Two 6204 ball bearings carry a front hub on a fixed 20 mm spindle. Their outer rings are pressed into the hub, one on each side of a land that is 23.8 mm long and 42 mm in bore. A nut clamps the inner rings, each 28.6 mm across, and this part must carry that clamping force from one inner ring to the other without loading the balls endwise. The hub turns round it at up to 580 rpm. The space is closed by the bearings' own seals. 300 pieces a year are wanted.

If the spacer were shorter than the hub's land, tightening the nut would squeeze the bearings against each other. It is therefore 24.0 mm long, 0.2 mm more than the 23.8 mm land. The first bearing is pressed home against the land. The second is pressed in by both its rings at once, only until its inner ring meets the spacer, and its outer ring then stands 0.2 mm off the land. Forced home as well, that ring would load the balls endwise. Length and parallel ends are the features to hold.

The outside is 28 mm, just inside the inner rings' 28.6 mm, so the faces bear fully and stay clear of the seals. The hub's bore passes 7 mm away. The bore is 20.5 mm, which slides over the spindle freely, since the bearings do the centring.

The wall of 3.75 mm gives about 285 mm² of steel in compression. Mild steel tube is enough for that. It is turned to length, its outer edges are broken by 0.3 mm, and it is zinc plated.

CAD program (CadQuery, mm):

```python
"""Bearing spacer."""

import cadquery as cq

HUB_Z = (-31, 21)

BEARINGS = {6204: (20, 28.6, 47, 14), 6006: (30, 38, 55, 13), 6002: (15, 20.4, 32, 9)}  # bore, inner ring, outside, width
HUB_SEATS = (HUB_Z[0] + BEARINGS[6204][3], HUB_Z[1] - BEARINGS[6204][3])

result = (
    cq.Workplane("XY", origin=(0, 0, HUB_SEATS[0]))
    .circle(28 / 2)
    .extrude(HUB_SEATS[1] - HUB_SEATS[0])
    .edges("%CIRCLE")
    .chamfer(0.3)
    .faces(">Z")
    .workplane()
    .hole(20.5)
)
```
